Each arm of a drone ends in a white position light, and this is its window. Datum: the end face of the 50 mm arm tube, measuring outward.

A sleeve with a 50 mm bore surrounds the tube and runs on to 14 mm. A 2 mm slit runs along its underside, right to the end. A round light board, 49.4 mm across and 1.6 thick, lies against the tube's end with its LEDs facing out. The window must hold it there. Two M3 screws enter through the sleeve from opposite sides at 8 mm, and their tips stop 18 mm from the axis.

When the arm is folded, a rubber foot keeps the tip off the ground as long as nothing stands out more than 30 mm near the axis, or 20 mm at the rim. The LEDs give off under 3 W. Sun, drizzle, vibration. 480 a year.

The light should glow evenly from all sides, so I use opal polycarbonate, which also stands knocks. The rod must be a UV-stabilised grade, as plain polycarbonate yellows and turns brittle in the sun. At 480 a year it is turned from rod. Moulding would need a tool, and the 12 mm thick front would sink as it cooled.

A plug of 49.8 mm slides into the sleeve. It is 12.4 mm long; with the 1.6 mm board that makes exactly the sleeve's 14 mm, where a 51 mm rim seats. The plug's end keeps the board's edge against the tube but doesn't squeeze it: the lengths only just meet, and a 1.6 mm board may be 0.16 mm thinner. So the board is first bonded to the plug, with a bead of neutral-cure silicone all round its rim, in the groove that the plug's 0.5 mm bevel leaves. The bead stops a thin board from rattling, and keeps drizzle that enters by the slit off the LEDs.

Behind the front is a hollow, 36 mm across and 13 deep, as room for the LEDs. The wall left round it is 6.9 mm thick and takes the two M3 threads over its full depth, so the screws end flush inside.

The front tapers to a 20 mm flat and ends 26.6 mm from the tube, inside the 30 allowed.

The model, in CadQuery:

```python
"""Lens. Its plug traps the light board against the end of the tube.

z counts outward from the plug's end, which lies 1.6 mm outside the tube's end. TUBE_END and LENS_SCREW
count along the arm from the rotor's axis; of BOARD only the thickness, 1.6, applies to the light board.
"""

import cadquery as cq

BOARD = (140, 104, 1.6)
TUBE_END = 46
LENS_SCREW = 54

LENS = [(18, 0), (24.4, 0), (24.9, 0.5), (24.9, 12.4), (25.5, 12.4), (25.5, 15), (21, 16.5), (19, 20), (10, 25), (0, 25), (0, 13), (18, 13)]

lens = cq.Workplane("XZ").polyline(LENS).close().revolve(360, (0, 0), (0, 1))

screw_holes = (
    cq.Workplane("YZ", origin=(0, 0, LENS_SCREW - TUBE_END - BOARD[2]))
    .circle(3 / 2)
    .extrude(25, both=True)
)

result = lens.cut(screw_holes)
```
